Lower half of the cover on a tilting drive head; 2,000 a year. Datum in mm: x along the shaft toward the flask, y backward, z up from the shaft's axis.
- Meets an upper half at z = 0. Tapping screws 3.5 × 13 join them from below at (2, −41), (−108, 126), (40, 150).
- Fixed to the drive housing by M4 screws at (0, 64) and (0, 146), seats at z = −26.3.
- Inside: a flange 84 across on the shaft; a motor 42 square at y = 111, x = −75 to 10.
- Passing out: a 64 mm thread toward −x, a 30 mm hub toward +x, a 44 mm pivot toward +y. A 75 mm ring begins at x = 44, a fixed hood at y = 176.
- A 13 mm push button at x = −8, y = 0, with a 16 mm flange that must stop at z = −43.5 and a face at z = −50.
- A support bracket under (−22, 43), z = −48, held by an M5 hand screw: up to 2.5 N·m.
- Solvent drips: ethanol, acetone, dichloromethane.

The cover is a barrel round the shaft, joined by a neck to a pod round the motor, and moulded in PBT-GF30 with 2.5 mm walls. Drips of acetone or dichloromethane would attack PC-ABS and would have to be wiped off at once. Under the head they are easily overlooked, so PC-ABS would miss the need, while PBT-GF30 bears brief drips of all three solvents. The program draws the finished part, and the mould is cut larger for the shrinkage of PBT-GF30. The barrel's radius of 50 mm leaves 5.5 mm round the 84 mm flange inside and lies flush with the button.

It parts at z = 0, so the outlets for thread, hub and pivot are half rounds that flare toward the seam and need no slides. The screws sit in deep wells formed by pins in the cavity. Short screws therefore reach the housing and the upper half, and their heads stay out of the way. A 3.5 mm pan head may be 7.0 mm across, and would jam in a well that narrowed from 8.2 mm to 7.0 mm at the seat. So the wells of the tapping screws measure 8.6 mm at z = −60, which gives 7.4 mm at the seat and leaves 1.3 mm of wall.

A boss inside the barrel guides the button in a 13.6 mm hole and stops its flange at 43.5.

The bracket gets a lug about 12 mm across at its end, with a hole for an M5 insert 8 mm long. Prying over the lug's edge, 2.5 N·m pulls the insert with 2,500 / 6.1 = 410 N, which needs a pull test. The same moment bends the lug at its root, a ring 12.5 mm across with a bore of 8.7 mm: 2,500 / 150 = 16.7 MPa, and a sharp corner would about double that. Under lasting load and solvent PC-ABS can crack there, so the root has a 2 mm radius. The radius alone still leaves about 1.5 × 16.7 = 25 MPa, too much for PC-ABS wetted by solvent, but only about a fifth of the 120 MPa or so at which PBT-GF30 breaks. Neck and barrel meet under the lug's edge in a hollow too tight for this radius, so the lug stands on a flat foot 17.5 mm across. The foot's own corner with the wall is sharp, but sees only about twice 2,500 / 490, or 10 MPa. Its plastic is 4.4 mm thick round the bore and may sink a little, out of sight under the head. The test must also load the bracket with the full 2.5 N·m, as a straight pull tries neither the lug's bending nor the wall's.

CAD program (FreeCAD, mm):

```python
"""Lower cover, moulded in PBT-GF30. It is built above z = 0, with heights positive, and mirrored to below at the end."""

import FreeCAD as App
import Part
from FreeCAD import Vector
from math import acos, atan2, cos, degrees, radians, sin, tan

WALL = 3
CORNER_R, ROOT_R, SHUT_OFF = WALL / 2, WALL / 4, 3  # mouldings: radii between walls and at ribs and bosses, and the lean where steel shuts on steel
PIVOT_R = 22
BARREL_R, BARREL_HALF, NECK_R, POD_Y, COVER_WALL = 50, 41, 40, (84, 128, 174), 2.5
BARREL_STEP, NECK_BLEND = (48, -35), 4
COVER_SCREWS, THUMB, THUMB_SEAT = [(2, -41), (-108, 126), (40, 150)], (-22, 43), -48
COVER_MOUNTS, MOUNT_SEAT = [(0, 64), (0, 146)], 26.3  # two screws hold the lower cover on the drive housing
LUG_FOOT, LUG_R = 38, 2  # the foot's top clears the curve of the neck; the radius eases the bending at the lug's root
HUB_D = 30
LOCK_AT = -8
LOCK_SEATS = (31, 42, 43.5)
BUTTON_D = 13
UNION_THREAD = 64
X, Y, Z = Vector(1, 0, 0), Vector(0, 1, 0), Vector(0, 0, 1)


def rod(d, start, end, at=(0, 0), draft=0):
    """A round boss or hole, d across at its start and narrowing by the draft."""
    length = abs(end - start)
    base = Vector(at[0], at[1], min(start, end))
    if not draft:
        return Part.makeCylinder(d / 2, length, base)
    tip = d / 2 - length * tan(radians(draft))
    if end > start:
        return Part.makeCone(d / 2, tip, length, base)
    return Part.makeCone(tip, d / 2, length, base)


def polar(r, angle):
    return r * cos(radians(angle)), r * sin(radians(angle))


def egg(r0, r1, span):
    """The hull of a circle at the origin and another further along x."""
    angle = degrees(acos((r0 - r1) / span))
    (x0, y0), (x1, y1) = polar(r0, angle), polar(r1, angle)
    a, b = Vector(x0, y0, 0), Vector(x0, -y0, 0)
    c, d = Vector(span + x1, -y1, 0), Vector(span + x1, y1, 0)
    return Part.Wire([
        Part.LineSegment(d, a).toShape(),
        Part.Arc(a, Vector(-r0, 0, 0), b).toShape(),
        Part.LineSegment(b, c).toShape(),
        Part.Arc(c, Vector(span + r1, 0, 0), d).toShape(),
    ])


def facing(part, way):
    """The edges of the largest flat face that looks that way."""
    flat = [f for f in part.Faces if isinstance(f.Surface, Part.Plane) and f.normalAt(0, 0).dot(way) > 0.9]
    return max(flat, key=lambda f: f.Area).Edges


def meeting(part, *bodies):
    """The edges that lie on the skins of all these bodies."""
    skins = [Part.Compound(body.Shells) for body in bodies]
    edges = []
    for e in part.Edges:
        middle = Part.Vertex(e.valueAt((e.FirstParameter + e.LastParameter) / 2))
        if all(skin.distToShape(middle)[0] < 0.01 for skin in skins):
            edges.append(e)
    return edges


def barrel_section(band, r, step):
    """Half the barrel's section, with both corners of its step rounded."""
    corner = 1.2
    slope = atan2(r - band, 1)
    reach = corner * tan(slope / 2)
    foot = [Vector(step - reach + corner * sin(a), 0, -(band + corner - corner * cos(a)))
            for a in (0, slope / 2, slope)]
    top = [Vector(step + 1 + reach - corner * sin(a), 0, -(r - corner + corner * cos(a)))
           for a in (slope, slope / 2, 0)]
    sides = Part.makePolygon([foot[0], Vector(-50, 0, -band), Vector(-50, 0, 0),
                              Vector(50, 0, 0), Vector(50, 0, -r), top[2]])
    return Part.Face(Part.Wire(sides.Edges + [
        Part.Arc(*top).toShape(),
        Part.LineSegment(top[0], foot[2]).toShape(),
        Part.Arc(*foot).toShape(),
    ]))


def head_body(inset):
    """Barrel, neck and motor pod; the flat ends lean in toward +z for draft."""
    r, band, step = BARREL_R - inset, BARREL_STEP[0] - inset, BARREL_STEP[1] + 0.7 * inset
    barrel = barrel_section(band, r, step).revolve(Vector(), X, 360)
    for side in (1, -1):
        beyond = Part.makeBox(200, 200, 50, Vector(-100, -100, 0))
        beyond.Placement = App.Placement(Vector(side * (BARREL_HALF - inset), 0, 0), App.Rotation(Y, side * 89))
        barrel = barrel.cut(beyond)
    barrel = barrel.makeFillet(4 - inset, facing(barrel, X) + facing(barrel, -X))

    sections = []
    for y, less, lean in zip((POD_Y[0] + inset, POD_Y[1], POD_Y[2] - inset), (3, 0, 4), (-1, 0, 1)):
        section = egg(60 - less - inset, 43 - less - inset, 82)
        section.Placement = App.Placement(Vector(-3, y, 0), App.Rotation(X, 90 + lean) * App.Rotation(Z, 180))
        sections.append(section)
    pod = Part.makeLoft(sections, True, False)
    pod = pod.makeFillet(7 - inset, facing(pod, -Y) + facing(pod, Y))

    # the neck's seam lies at -z, clear of the cover
    neck = Part.makeCylinder(NECK_R - inset, POD_Y[0] + 10 - 28)
    neck.Placement = App.Placement(Vector(0, 28, 0), App.Rotation(Y, 90) * App.Rotation(X, -90))
    neck = pod.fuse(neck)
    centre = Part.Vertex(0, POD_Y[0], 0)
    root = min(facing(neck, -Y), key=lambda e: e.distToShape(centre)[0])
    neck = neck.makeFillet(NECK_BLEND + inset, [root])

    body = neck.fuse(barrel)
    if not inset:
        body = body.makeFillet(CORNER_R, meeting(body, neck, barrel))
    return body


OUTSIDE, MID_WALL, INSIDE = head_body(0), head_body(COVER_WALL / 2), head_body(COVER_WALL)


def cover_openings():
    """Half rounds for flange, hub and pivot, which flare toward the seam."""
    openings = []
    for r, wall, angle in ((UNION_THREAD / 2 + 0.5, BARREL_HALF, -90), (HUB_D / 2 + 2, BARREL_HALF, 90), (PIVOT_R + 0.5, POD_Y[2], 180)):
        (x, z), foot = polar(r, SHUT_OFF), r / cos(radians(SHUT_OFF))
        sides = Part.makePolygon([Vector(-x, z, 0), Vector(-foot, 0, 0), Vector(foot, 0, 0), Vector(x, z, 0)])
        arc = Part.Arc(Vector(x, z, 0), Vector(0, r, 0), Vector(-x, z, 0)).toShape()
        opening = Part.Face(Part.Wire(sides.Edges + [arc])).extrude(Vector(0, 0, 10))
        turn = App.Rotation(Z, angle) * App.Rotation(X, 90)
        opening.Placement = App.Placement(turn.multVec(Vector(0, 0, wall - 5)), turn)
        openings.append(opening)
    return openings


def cover_shell(boss):
    bosses = Part.Compound([rod(boss + 1.2, 57, 0, at, 0.6).common(MID_WALL) for at in COVER_SCREWS])
    upper_half = Part.makeBox(400, 400, 100, Vector(-200, -200, 0))
    shell = OUTSIDE.cut(INSIDE).common(upper_half)
    shell = shell.multiFuse(bosses.Solids)
    shell = shell.makeFillet(ROOT_R, meeting(shell, bosses, INSIDE))
    for opening in cover_openings():
        shell = shell.cut(opening)
    return shell


# neck and barrel meet here in a hollow too tight for the root's radius, so the lug stands on a flat foot
stem, foot = rod(13, 25, -THUMB_SEAT, THUMB, 1), rod(18, 20, LUG_FOOT, THUMB, 1)
lug = stem.fuse(foot)
lug = lug.makeFillet(LUG_R, meeting(lug, stem, foot)).cut(MID_WALL)

bosses = [rod(12.6, 62, MOUNT_SEAT, at, 0.6) for at in COVER_MOUNTS]
bosses.append(rod(BUTTON_D + 5, BARREL_R, LOCK_SEATS[2], (LOCK_AT, 0), 1))
bosses = Part.Compound([boss.common(MID_WALL) for boss in bosses])

p = cover_shell(10).multiFuse(lug.Solids + bosses.Solids)
p = p.makeFillet(ROOT_R, meeting(p, bosses, INSIDE))

holes = [rod(BUTTON_D + 0.6, BARREL_R + 1, LOCK_SEATS[2], (LOCK_AT, 0), 0.6)]
for at in COVER_MOUNTS:
    holes.append(rod(9.2, 62, MOUNT_SEAT + COVER_WALL, at, 0.6))
    holes.append(rod(4.5, MOUNT_SEAT, MOUNT_SEAT + COVER_WALL, at))
holes.append(Part.makeCone(4.5, 4.3, -THUMB_SEAT - 8 - 25, Vector(*THUMB, 25)))
holes.append(rod(6, -THUMB_SEAT - 8, -THUMB_SEAT, THUMB))
for at in COVER_SCREWS:
    holes.append(rod(8.6, 60, WALL, at, 0.6))  # 7.4 at the seat, for a head of up to 7
    holes.append(rod(4, 0, WALL, at))
for hole in holes:
    p = p.cut(hole)

result = p.removeSplitter().mirror(Vector(), Z)
Part.show(result)
```
